A microscope's focus carriage lifts this bracket, which carries the sliding stage and the condenser. Sizes are in mm from the optical axis (right, behind) and the stage's top face (down): the carriage's upright face is 84 behind, with M3 threads 25.5 each side, 25 and 36 down; two rails, 100 x 3 x 2.5, centred 9 in front, lie 13.3 down, outer faces 87 apart, in the stage's 90 wide channel, whose ceiling is 10 down. The 35 wide condenser rises through the middle until its carrier stops 16.5 down; it hangs on M4 rods at (-11.5, 40) and (19, 30), and its 4 mm shaft crosses 49 behind and 30 down, borne 34 each side; M2 rack screws sit at (38, 18) and (38, 64), M3 stops at (-30, -37.1) and (-30, 11.6). It carries 10 N at the axis and is wiped with ethanol; 4,000 a year.

Plate, rear leg and two side cheeks in one piece suit die casting at 4,000 a year. In A380, only the rail grooves and the face against the carriage are then milled.

The plate is 6 mm thick and stays 0.5 mm under the stage's ceiling. Grooves 2.5 mm deep set the rails flush with its 87 mm wide sides, which leaves 1.5 mm each side for the balls.

The stage overhangs, so stiffness matters more than strength. The cheeks reach forward to 40 mm behind the axis and shorten the unsupported plate from 78 to 40 mm. Its bending falls to (40/78)³, about 13%. The cheeks also bear the condenser's shaft in 4.1 mm holes.

The light opening stays as cast. At its narrowest it measures 37.4 mm, at least 1.2 mm clear all round, because the rods guide the condenser and the opening doesn't. Walls have 0.6 to 3 degrees of draft.

The model, in build123d:

```python
"""Stage base."""

from collections import namedtuple
from math import radians, tan
from build123d import *

DRAFT = 0.6
CARRIAGE_Y = (84, 104.5)
RAIL_W = 2.5
RAIL_H = 3
GROOVE_W = RAIL_W
GROOVE_H = RAIL_H + 0.05
STAGE_Y = (-60, 72)
TRAVEL_Y = (-35, 15)
BED_HALF, BED_Z, BED_RAIL, GUSSET, LEG_T = 43.5, (-16.5, -10.5), -13.3, 34, 5.5
LEG_SCREWS = [(s * 25.5, z) for z in (-25, -36) for s in (-1, 1)]
POCKET_Y = (-55, 49.5)
Y_STOPS = [(-30, POCKET_Y[0] + TRAVEL_Y[1] + 2.9), (-30, POCKET_Y[1] + TRAVEL_Y[0] - 2.9)]
Y_RACK_SCREWS = [(38, 18), (38, 64)]
CONDENSER_D = 35
RODS = [(-11.5, 40), (19, 30)]
LIFT_Y = 49
LIFT_Z = -30
CUT = Mode.SUBTRACT
UP = (0, 0, 1)
DOWN = (0, 0, -1)
EAST = (1, 0, 0)
WEST = (-1, 0, 0)
FRONT = (0, -1, 0)


def slope(angle):
    return tan(radians(angle))


def facing(at, way):
    return Location(Plane(at, z_dir=way))


def disc(d, z0, z1, at=(0, 0), draft=0, mode=Mode.ADD, on=Location()):
    """A round boss or hole, d across at z0 and narrowing by the draft toward z1."""
    plane, h = Plane(on * facing((*at, z0), UP if z1 > z0 else DOWN)), abs(z1 - z0)
    add(Solid.make_cone(d / 2, d / 2 - h * slope(draft), h, plane) if draft else Solid.make_cylinder(d / 2, h, plane), mode=mode)


def pad(sketch, z0, z1, draft=0, mode=Mode.ADD, on=Plane.XY):
    """A sketch extruded from z0 to z1, narrowing by the draft."""
    face = (on.offset(z0) * sketch).face()
    way = on.z_dir * (z1 - z0)
    extrude(face if face.normal_at().dot(way) > 0 else -face, way.length, taper=draft, mode=mode)


def outline(*corners):
    """A polygon; a third number rounds its corner."""
    with BuildSketch() as sketch:
        Polygon(*[c[:2] for c in corners], align=None)
        for x, y, r in (c for c in corners if len(c) == 3 and c[2]):
            fillet(sketch.vertices().sort_by_distance((x, y, 0))[0], r)
    return sketch.sketch


def both_sides(*corners):
    return [*corners, *[(-c[0], *c[1:]) for c in corners[::-1]]]


def slab(x0, x1, y0, y1, z0, z1, r=0, draft=0, mode=Mode.ADD, on=Plane.XY):
    pad(outline((x0, y0, r), (x1, y0, r), (x1, y1, r), (x0, y1, r)), z0, z1, draft, mode, on)


PITCH = {2: 0.4, 2.5: 0.45, 3: 0.5, 4: 0.7, 5: 0.8}
Bore = namedtuple("Bore", "kind d depth way at pitch sink")


def holes(kind, d, depth, way, *places, pitch=0, sink=0):
    """Holes to drill, ream or tap; sink is the diameter of a countersink."""
    return [Bore(kind, d, depth, tuple(way), tuple(at), pitch or (PITCH[d] if kind == "tap" else 0), sink) for at in places]


def drill(bores):
    tools = []
    for b in bores:
        r, core, deep = b.d / 2, (b.d - b.pitch) / 2, b.depth + 3 * b.pitch
        mouth = [(b.sink / 2 + 0.5, -0.5), (r, b.sink / 2 - r)] if b.sink else [(r, -0.5)]
        section = dict.fromkeys([(0, -0.5), *mouth, (r, b.depth), (core, b.depth), (core, deep), (0, deep + 0.6 * core)])
        tools.append(facing(b.at, b.way) * Solid.revolve(Face(Wire.make_polygon([(x, 0, z) for x, z in section])), 360, Axis.Z))
    if tools:
        add(tools, mode=CUT)


def stage_base_casting():
    back = CARRIAGE_Y[0]
    with BuildPart() as base:
        slab(-BED_HALF, BED_HALF, STAGE_Y[0] + 0.5, back + 0.6, BED_Z[1], BED_Z[0], 1, 1)
        pad(outline(*both_sides((GUSSET - 4.4, back - LEG_T - 0.15, 1), (GUSSET - 4.4, 40, 1), (GUSSET + 0.15, 40, 1), (GUSSET + 0.15, back + 0.5, 1))), BED_Z[0] + 1, -41, DRAFT)
        disc(CONDENSER_D + 3, BED_Z[0], BED_Z[1], draft=3, mode=CUT)
    return base.part


BASE_HOLES = (holes("drill", 3.4, LEG_T + 1, FRONT, *[(x, CARRIAGE_Y[0], z) for x, z in LEG_SCREWS])
              + holes("drill", 4.1, 6, WEST, (GUSSET, LIFT_Y, LIFT_Z)) + holes("drill", 4.1, 6, EAST, (-GUSSET, LIFT_Y, LIFT_Z)))
BED_HOLES = [b for d, places in ((4, RODS), (3, Y_STOPS), (2, Y_RACK_SCREWS)) for b in holes("tap", d, 7.5, UP, *[(x, y, BED_Z[0]) for x, y in places])]

with BuildPart() as base:
    add(stage_base_casting())
    split(bisect_by=Plane.XZ.offset(-CARRIAGE_Y[0]))
    for s in (-1, 1):
        slab(s * (BED_HALF - GROOVE_W), s * 50, -70, 90, BED_RAIL - GROOVE_H / 2, BED_RAIL + GROOVE_H / 2, mode=CUT)
    drill(BASE_HOLES + BED_HOLES)

result = base.part
```
